This is the rear wall of a small indoor humanoid robot's torso, 1,000 a year; with a like wall in front it carries the hip and shoulder servos, and a stalled hip puts 1.47 N m on the pair. From the midline and the hip axes' height, in mm, it meets M2 threads at (±11.25, ±7.25) and (±4, 0) for the hips, M3 threads at (±35.25 and ±60.75, 75 and 105) for the shoulders and (±6.6, 80.7) for the head, and board pillars at (±17, 27.5 and 77.5), while 20 mm hip discs turn at (±31.25, 0). A battery 66 mm wide, held by a 10 × 1 mm strap at height 37, leaves by the left side without tools, together with its lead's grommet (12 mm groove) at (45, 48), and lead bundles 3.9 mm wide are tied at (±29, 24).

Everything meets this wall in one plane, so it stays a flat plate, laser-cut from 1.5 mm 5052; 1,000 a year doesn't pay for a die.

Between the hip discs it narrows to a tongue 37.5 mm wide, 2.5 mm clear of each disc. Above them it starts at 10.3 mm, just over the disc's 10 mm radius. The flanks then lean out at 29° to a half width of 68 mm, which leaves 7.25 mm beyond the outer shoulder screws.

The grommet sits in a 12 mm hole that opens through the left flank by a 10 mm mouth. The rubber squeezes through, so the lead leaves with the battery and needn't be threaded.

Slots of 2 × 12 mm at ±34 mm take the strap close beside the battery. Pairs of smaller slots take the ties. The shoulder holes are 3.6 mm, to allow for scatter between eight threads in four brackets.

CAD program (CadQuery, mm):

```python
"""Back plate. Seen from behind, with the robot's left at -x: slots for the pack's strap and the ties, and a keyhole in the flank for the pack's lead."""

import math
import cadquery as cq

T = 1.5  # sheet thickness
M2_HOLE, M3_HOLE = 2.4, 3.2
M3_COARSE = 3.6
SERVO_L = 40
SERVO_H = 40.5
SERVO_NOSE = 10  # from the axis to the nearer end
FACE = SERVO_H / 2
FIX_X = -20
FIX_STEP = 7.25
ROW_FIX = [(FIX_X, -FIX_STEP), (FIX_X, FIX_STEP)]
FAR_FIX = [(FIX_X - FIX_STEP, y) for _, y in ROW_FIX]
END_FIX = [(FIX_X - FIX_STEP, 0)]
FRONT_FIX = ROW_FIX + END_FIX
HIP_X, SHOULDER_X, SHOULDER_Z = 31.25, 48, 100
PLATE_Y = FACE + T
PELVIS_W, PELVIS_LOW, PELVIS_CUT, PELVIS_R = 37.5, -11.5, 10.3, 8
WAIST_X, FLANK = 33.5, 29  # the flank leans out by this angle
PLATE_X, PLATE_TOP = 68, 110
PLATE_NECK = ((31.5, 102), (18, 95))
PLATE_WINDOW = ((3, 51.5), (39, 65.5), (3, 30.5))
NECK_HOLES = (6.6, 73.3, 80.7)  # x, lower and upper row
MOUNT_HOLE = 9
MOUNT_PITCH = 30
MOUNT_Z = SHOULDER_Z + SERVO_NOSE - SERVO_L / 2
BOARD_HOLES = (34, 50)
BOARD_Z = 52.5
BATTERY = (66, 32, 37)
BELT_W, BELT_T, BELT_Z = 10, 1, 37
SLOT_PLAY = 1  # of the strap and the ties in the back plate
GROMMET_AT = (45, 48)
GROMMET_HOLE = 12
GROMMET_MOUTH = 10  # of the keyhole through which it leaves with the pack
CORE = 1.3
TIE_AT = (29, 24)
TIE_W = 2.5
TIE_T = 1
TIED = ("hip pitch", "hip roll", "elbow", "shoulder roll", "knee", "ankle pitch", "ankle roll")  # the leads in each tie, from the plate outward
BUNDLE = (3 * CORE, len(TIED) * CORE)


def tan(degrees):
    return math.tan(math.radians(degrees))


def both_sides(points):
    return [(side * x, y) for x, y in points for side in (1, -1)]


def symmetric(half):
    """A whole outline from the corners of its right half."""
    return [*half, *[(-x, *rest) for x, *rest in reversed(half)]]


def outline(*corners):
    """A sheet through corners (x, y, radius)."""
    shape = cq.Workplane("XY").polyline([corner[:2] for corner in corners]).close().extrude(T)
    for x, y, radius in corners:
        shape = shape.edges(cq.selectors.NearestToPointSelector((x, y, T / 2))).fillet(radius)
    return shape


def slots(points, width, height):
    """Cutters for rounded slots centred on the points."""
    return cq.Workplane("XY").pushPoints(points).rect(width, height).extrude(T).edges("|Z").fillet(0.75)


MOUNT_BOLTS = [(SHOULDER_X + way * (PLATE_Y - MOUNT_HOLE), MOUNT_Z + up * MOUNT_PITCH / 2) for way in (1, -1) for up in (1, -1)]
BOARD_BOLTS = [(x * BOARD_HOLES[0] / 2, y * BOARD_HOLES[1] / 2) for x in (1, -1) for y in (1, -1)]


def torso():
    """What the front and the back plate share; y is the height over the hip roll axes."""
    (neck_x, neck_z), floor = PLATE_NECK
    x, lower, upper = NECK_HOLES
    shape = outline(*symmetric([(PELVIS_W / 2, PELVIS_LOW, 2), (PELVIS_W / 2, PELVIS_CUT, PELVIS_R), (WAIST_X, PELVIS_CUT, 1), (PLATE_X, PELVIS_CUT + (PLATE_X - WAIST_X) / tan(FLANK), 2),
                                (PLATE_X, PLATE_TOP, 2), (neck_x, PLATE_TOP, 1), (neck_x, neck_z, 2), (*floor, 2)]))
    for side in (1, -1):
        shape = shape.cut(outline(*[(side * x_, z, 1.5) for x_, z in PLATE_WINDOW]))
    return (
        shape
        .pushPoints(both_sides([(HIP_X + u, v) for u, v in FRONT_FIX + FAR_FIX]))
        .circle(M2_HOLE / 2).cutBlind(T)
        .pushPoints([*both_sides([(x, lower), (x, upper)]), (0, lower), *[(u, BOARD_Z + v) for u, v in BOARD_BOLTS]])
        .circle(M3_HOLE / 2).cutBlind(T)
        .pushPoints(both_sides(MOUNT_BOLTS))
        .circle(M3_COARSE / 2).cutBlind(T)
    )


(x, z), belt_slot, tie_slot = GROMMET_AT, BELT_T + SLOT_PLAY, TIE_T + SLOT_PLAY
keyhole = (
    cq.Workplane("XY")
    .transformed(rotate=(0, 0, 180 + FLANK), offset=(-x, z, 0))
    .circle(GROMMET_HOLE / 2).extrude(T)
    .moveTo(GROMMET_HOLE, 0).rect(2 * GROMMET_HOLE, GROMMET_MOUTH).extrude(T)
)
plate = torso().cut(keyhole)
plate = plate.edges("|Z").sort(lambda e: (e.Center() - cq.Vector(-x, z, T / 2)).Length)[:4].fillet(1)
plate = plate.cut(slots(both_sides([((BATTERY[0] + belt_slot) / 2, BELT_Z)]), belt_slot, BELT_W + 2 * SLOT_PLAY))
ties = [(TIE_AT[0] + way * (BUNDLE[0] + tie_slot) / 2, TIE_AT[1]) for way in (1, -1)]
plate = plate.cut(slots(both_sides(ties), tie_slot, TIE_W + 2 * SLOT_PLAY))

result = plate
```
